A computer case rides on top of a model truck, over two side frames that need tying together. Origin: centre of the case's front peg; x to the left, y rearward, in mm.

1. Frames: two level rails, 8 wide, centred on x ±28, with screw holes for 3 mm countersunk screws at y −2 and 52.
2. Case: lies flat on top. Two 5 mm pegs, 2.5 long, at y 0 and 34, place it. It is screwed to frame posts, 7.6 in diameter, at x ±37, y −10 and 50; its ears there sit 3 above the rails.
3. The case draws air from below at x −19 to −9, y 10 to 30.5.
4. A 28 g modem, 19 × 76, is taped underneath at x 4 to 23.
5. Landing: the case presses down with 52 N.
6. 25 a year.

The ears' height fixes the thickness at 3 mm, so the question is whether that is enough. Between the rails the span is 48 mm, and 52 N spread over it bends the plate with about 280 N mm at the edge of the air window. There 44 mm of width remain: 280 / (44 × 3² / 6) = 4 MPa, little for PA12.

The plate is 64 × 72 mm, which covers both rails and passes inside the posts. The window is 12 × 28 mm and frees the whole air inlet.

The front peg gets a round 5.3 mm hole. The rear one gets a slot 0.6 mm longer, so that an error in the pegs' spacing doesn't jam the case, while both still hold it sideways. The four screws are countersunk from above, as the case lies flat over them. It is sintered from powder.

CAD program (CadQuery, mm):

```python
"""Deck. The centre of the case's front peg lies at x 0, y 180 here, and the tops of the rails at z 131.5."""

import cadquery as cq

CLEAR = 3.2
PLAY = 0.3
DECK_Z, DECK_T = 131.5, 3
DECK_SCREWS = [(x, y) for x in (-28, 28) for y in (178, 232)]
TRAY_PEGS, PEG_D = [(0, 180), (0, 214)], 5
BOX_Y = (145, 238)

BOX_FOOT = DECK_Z + DECK_T


def make_deck():
    hole_d = PEG_D + PLAY
    return (
        cq.Workplane("XY", origin=(0, 0, DECK_Z))
        .moveTo(0, (166 + BOX_Y[1]) / 2)
        .rect(64, BOX_Y[1] - 166)
        .extrude(DECK_T)
        .edges("|Z")
        .fillet(4)
        .faces(">Z")
        .workplane(origin=(0, 0, BOX_FOOT))
        .pushPoints(TRAY_PEGS)
        .cskHole(hole_d, hole_d + 2 * 0.4, 90)
        .pushPoints(TRAY_PEGS[1:])
        .slot2D(hole_d + 2 * PLAY, hole_d, 90)
        .cutThruAll()  # the far hole is a slot
        .pushPoints([(-14, 200)])
        .rect(12 - 2 * 3, 28 - 2 * 3)
        .offset2D(3)
        .cutThruAll()
        .pushPoints(DECK_SCREWS)
        .cskHole(CLEAR, 2 * 3.1, 90)
    )


result = make_deck()
```
